Thin laminate panels can't hold a thread, so a small robot's hull, soldered from copper-clad panels, needs anchors for its removable floor and deck. One design should serve all seven places in the robot, which is also the yearly need.

- Screws are M2 × 6 and pass through a 1.6 mm panel first.
- At five places the thread's axis lies 3 mm from the copper face of the panel that carries the anchor.
- At two places the anchor sits in a panel notch 6.2 mm wide and 6 mm high. The thread's axis is 4 mm from that panel's outer face, and the anchor should end flush with it.
- Three anchors hang under the deck and must slip down between the hull's walls whenever it is refitted.
- The worst pull on one anchor is about 17 N, across the screw where it enters the anchor, when a programming lead is unplugged.
- The screws are undone for repairs, indoors.

Brass takes soft solder and cuts a clean small thread, and square bar arrives with its faces finished. So the anchor is a piece of 6 mm square C360 bar, sawn 8 mm long, with one M2 hole through its middle.

Both thread positions come from those two sizes. The hole is 3 mm from the sides and 4 mm from the ends, so the same block suits the flat faces and the notches.

The screw reaches 6 − 1.6 = 4.4 mm into the block, which is 11 turns at 0.4 mm pitch. The hole goes right through, so no screw can bottom and no tap is trapped. At least 2 mm of brass surrounds the thread.

The long edges are rounded to 0.5 mm and lead the deck's blocks in between the walls. That leaves a flat of 5 by 8 mm to solder. The 17 N pulls 3 mm off its middle, which gives 17 / 40 + 51 / 33 = 2.0 MPa at the edge.

The model, in build123d:

```python
"""Screw block. Square brass bar, tapped M2; its round edges lead the deck in between the walls"""

from build123d import *

BLOCK = 6
BLOCK_L = 8
BLOCK_R = 0.5
SCREW_D = 2

with BuildPart() as block:
    with BuildSketch(Plane.XZ):
        RectangleRounded(BLOCK, BLOCK, BLOCK_R)
    extrude(amount=BLOCK_L / 2, both=True)
    Hole(SCREW_D / 2)

result = block.part
```
